Eight square shafts run the length of a pipetting arm, each coupled to a motor at the rear. We need the piece that lets a shaft's front end turn in the front plate.

The shaft is stainless, 4 mm square and 545 mm long. The plate is anodised aluminium with a blind bore, 9 mm in diameter and 8 mm deep; the shaft's end stops 0.8 mm short of the bore's floor. The one gear on each shaft has a bearing of its own, so this end carries only half the shaft's weight, about 0.35 N. It turns at up to 360 rev/min in either direction, without grease and without service. 1200 a year.

A square end cannot turn in a round bore, and the load is too small to justify a ball bearing. A plain brass bush on the shaft is enough. At 0.35 N over 8.95 x 7 mm the pressure is under 0.01 MPa, and the surface moves at only 0.17 m/s, so dry running is no strain.

The outside is 8.95 mm, which leaves 0.05 mm in the 9 mm bore. The length is 7 mm; with its end level with the shaft's, it fills the bore to within 0.2 mm of the mouth. It is turned from bar and broached 4.06 mm square, a gap that adhesive can fill when it is bonded on. At the corners of the square 1.6 mm of brass remains. Chamfers of 0.3 mm lead it into the plate when the front of the arm is closed.

The model, in FreeCAD:

```python
"""Shaft journal."""

import FreeCAD as App
import Part
from FreeCAD import Vector

SQUARE_HOLE = 4.06


def sleeve(inner, outer, length, edge=0.3):
    """A bush or, with no bore, a pin, from z = 0, with lead-in chamfers."""
    corners = [(inner / 2, 0), (outer / 2 - edge, 0), (outer / 2, edge), (outer / 2, length - edge), (outer / 2 - edge, length), (inner / 2, length)]
    points = [Vector(r, 0, z) for r, z in corners]
    profile = Part.Face(Part.makePolygon(points + points[:1]))
    return profile.revolve(Vector(0, 0, 0), Vector(0, 0, 1), 360)


journal = sleeve(0, 8.95, 7)
hole = Part.makeBox(SQUARE_HOLE, SQUARE_HOLE, 7, Vector(-SQUARE_HOLE / 2, -SQUARE_HOLE / 2, 0))

result = journal.cut(hole)
Part.show(result)
```
